Close the back of a camera pod on a robot's outdoor head, and carry the camera on the same part; 100 a year. The pod is a tube of 78 mm bore and 102 mm outside, with two flats 100 mm apart that brackets lie against. Its end has four M3 threads on a 91 mm circle and a rubber gasket 1.2 mm thick when fitted. The camera module weighs 300 g and is 128 mm long. It hangs by its back from two M3 threads on a 32 mm circle, and that back must lie 2.8 mm inside the tube's end. Bumps reach 3 g, in rain.

Carrying the camera on the closure means that it comes out with one part, for plugging in and for service.

The disc is 99.5 mm across, so it stays within the pod's flats and the brackets pass it. A 77.6 mm spigot centres it in the bore with 0.2 mm all round. It is 4 mm long: 1.2 mm is taken up by the gasket, and the remaining 2.8 mm puts the module's back where it belongs.

The rim is 5 mm thick, which presses the gasket evenly between four screws. With the spigot, the module's two screws pass through 9 mm of metal. At 3 g the camera weighs 9 N, some 60 mm out, which pulls them with only about 20 N in all. All six holes are 3.4 mm. The module's two open into the pod inside the gasket, so a nylon sealing washer 0.5 mm thick goes under each of their screw heads to keep the rain out.

Turned 6061 suits this round shape at a hundred a year, and the outer corners get a 1 mm chamfer.

The model, in CadQuery:

```python
"""Camera cap. z = 0 is the rim's face on the gasket, 1.2 mm outside the tube's end; +z points out of the pod."""

import math
import cadquery as cq

CLEAR = {3: 3.4, 4: 4.5, 5: 5.5, 6: 6.6, 8: 9, 10: 11, 12: 13.5, 16: 17.5}  # clearance holes, ISO 273
CAMERA_BORE = 78
CAP_D = 99.5
CAP_T = 5
CAP_BOLTS = 91
CAP_SPIGOT = 4


def bolt_circle(d, count=4, start=45):
    return [(d / 2 * math.cos(a), d / 2 * math.sin(a)) for a in (math.radians(start + 360 * k / count) for k in range(count))]


CAP_SCREWS, MODULE_BOLTS = bolt_circle(CAP_BOLTS), bolt_circle(32, 2, 90)
edge = 1

spigot = (
    cq.Workplane("XY")
    .circle((CAMERA_BORE - 0.4) / 2)
    .extrude(-CAP_SPIGOT)
    .faces("<Z")
    .edges()
    .chamfer(edge)
)

result = (
    cq.Workplane("XY")
    .circle(CAP_D / 2)
    .extrude(CAP_T)
    .edges("%CIRCLE")
    .chamfer(edge)
    .union(spigot)
    .faces(">Z")
    .workplane(origin=(0, 0, CAP_T))
    .pushPoints(CAP_SCREWS + MODULE_BOLTS)
    .hole(CLEAR[3])
)
```
